This cover closes the rear of an air cylinder and takes the blow when the piston comes home. Positions run rearward from its inner face, the plane where the piston's rubber stop lands.

- Barrel: 20.025 mm bore, opening by a 30° cone into a 21 mm seat that starts at 4.4 mm. The barrel ends at 8.5 mm, and nothing may stand out of it.
- A snap ring holds the cover, with its front face at 5.5 mm. Its lugs leave 13.6 mm free in the middle.
- Sealing by an O-ring 17.5 × 1.5 in the bore.
- The stop ring lands between 10.6 and 15 mm diameter.
- Inside that ring, the rod's end reaches 3 mm past the inner face, and up to 1.7 mm further in a stray overload. A 9.6 mm hub follows it in.
- 10.5 bar proof pressure; 718 N blow.

4,000 a year, indoors.

The cover has to seal, stop the piston and make room for the rod's end, all within 8.5 mm. It is a plain round part, turned from 6061-T6 bar and chromated.

A 19.9 mm spigot enters the bore, and a 20.9 mm flange, 1 mm thick, sits between the barrel's cone and the snap ring. The O-ring groove is 17.6 mm across. That leaves 1.21 mm for a 1.5 mm cord, a squeeze of about 19%.

The pocket is 10.5 mm across and 5.5 mm deep. It clears the hub by 0.45 mm a side and the rod's end by 2.5 mm at rest, more than the 1.7 mm of overload. Its floor is level with the back of the flange, so an 11.5 mm boss behind it supplies the 1.7 mm of metal that closes the pocket. The boss passes inside the ring's lugs and ends at 7.2 mm, within the barrel.

CAD program (CadQuery, mm):

```python
"""Rear cover. Origin in the middle of its inner face, the axis along z."""

import math
import cadquery as cq

BORE = 20
SEAT_D = 21
LEAD_ANGLE = 30  # cone from the seat to the bore: it eases the seals in, and stops the cover
LEAD_L = (SEAT_D - BORE) / 2 / math.tan(math.radians(LEAD_ANGLE))
COVER_PLAY = 0.1  # on its diameters; about twice that between cone and snap ring
SPIGOT_L, FLANGE_T, COVER_CHAMFER = 4.5, 1, 0.3  # the spigot ends in a cone like the body's
BOSS_D, BOSS_H, BOSS_R = 11.5, 1.7, 0.8
POCKET_D, POCKET_DEPTH, POCKET_R = 10.5, 5.5, 1.5  # clears hub and rod end however far the bumper gives
COVER_GROOVE_Z, COVER_GROOVE_W, COVER_GROOVE_D = 1, 2, 17.6

spigot, flange, back = (BORE - COVER_PLAY) / 2, (SEAT_D - COVER_PLAY) / 2, SPIGOT_L + FLANGE_T
cover = (
    cq.Workplane("XZ")
    .moveTo(0, POCKET_DEPTH)
    .lineTo(POCKET_D / 2 - POCKET_R, POCKET_DEPTH)
    .tangentArcPoint((POCKET_R, -POCKET_R))
    .lineTo(POCKET_D / 2, COVER_CHAMFER)
    .lineTo(POCKET_D / 2 + COVER_CHAMFER, 0)
    .lineTo(spigot - COVER_CHAMFER, 0)
    .lineTo(spigot, COVER_CHAMFER)
    .lineTo(spigot, COVER_GROOVE_Z)
    .lineTo(COVER_GROOVE_D / 2, COVER_GROOVE_Z)
    .lineTo(COVER_GROOVE_D / 2, COVER_GROOVE_Z + COVER_GROOVE_W)
    .lineTo(spigot, COVER_GROOVE_Z + COVER_GROOVE_W)
    .lineTo(spigot, SPIGOT_L - LEAD_L)
    .lineTo(flange, SPIGOT_L)
    .lineTo(flange, back)
    .lineTo(BOSS_D / 2 + BOSS_R, back)
    .tangentArcPoint((-BOSS_R, BOSS_R))
    .lineTo(BOSS_D / 2, back + BOSS_H - COVER_CHAMFER)
    .lineTo(BOSS_D / 2 - COVER_CHAMFER, back + BOSS_H)
    .lineTo(0, back + BOSS_H)
    .close()
    .revolve(360, (0, 0, 0), (0, 1, 0))
)

result = cover
```
